Inside a drone's arm, a braided bundle about 10 mm across (two 12 AWG silicone wires and a signal pair) leaves the tube through a 30 mm bore, 38 mm long. Something has to hold the bundle in the middle of that bore, so that flight vibration doesn't chafe it and tugs at the fold don't reach the speed controller. The wires already have their plugs on when it is fitted, it sees damp and outdoor temperatures, and we use 600 a year. Once it is in, the arm's socket is glued over this end of the tube: its floor lies against the tube's end and has a lined hole of 18 mm for the plugs.

Plugs already on the wires rule out threading a closed ring, so the bung is a disc with a slot. It goes over the bundle from the side and is then pushed into the tube.

EPDM rubber is soft enough to grip and stands damp and cold. At 30.6 mm across it is 0.6 mm larger than the bore, so it holds by its own squeeze without glue, and can be pulled out again until the socket is glued on. After that the socket's floor shuts it in at this end, and also stops it when the bundle is tugged toward the fold. The centre hole is 9.6 mm, slightly under the bundle, so it grips the braid. The slot is 5 mm wide: the soft bundle squeezes through, but doesn't fall out of the wider hole.

A thickness of 6 mm takes only a small part of the 38 mm bore. The shape is flat, so it is laser cut from sheet with no mould to pay for.

The model, in CadQuery:

```python
"""Wire bung. Goes over the wires from the side and is pushed into the tube."""

import cadquery as cq

SLEEVE_BORE = 30
BUNG_D, BUNG_T, BUNG_BORE, BUNG_MOUTH = SLEEVE_BORE + 0.6, 6, 9.6, 5

bung = (
    cq.Workplane("XY")
    .circle(BUNG_D / 2)
    .circle(BUNG_BORE / 2)
    .extrude(BUNG_T)
)
mouth = cq.Workplane("XY").box(BUNG_MOUTH, BUNG_D, BUNG_T, centered=(True, False, False))

result = bung.cut(mouth)
```
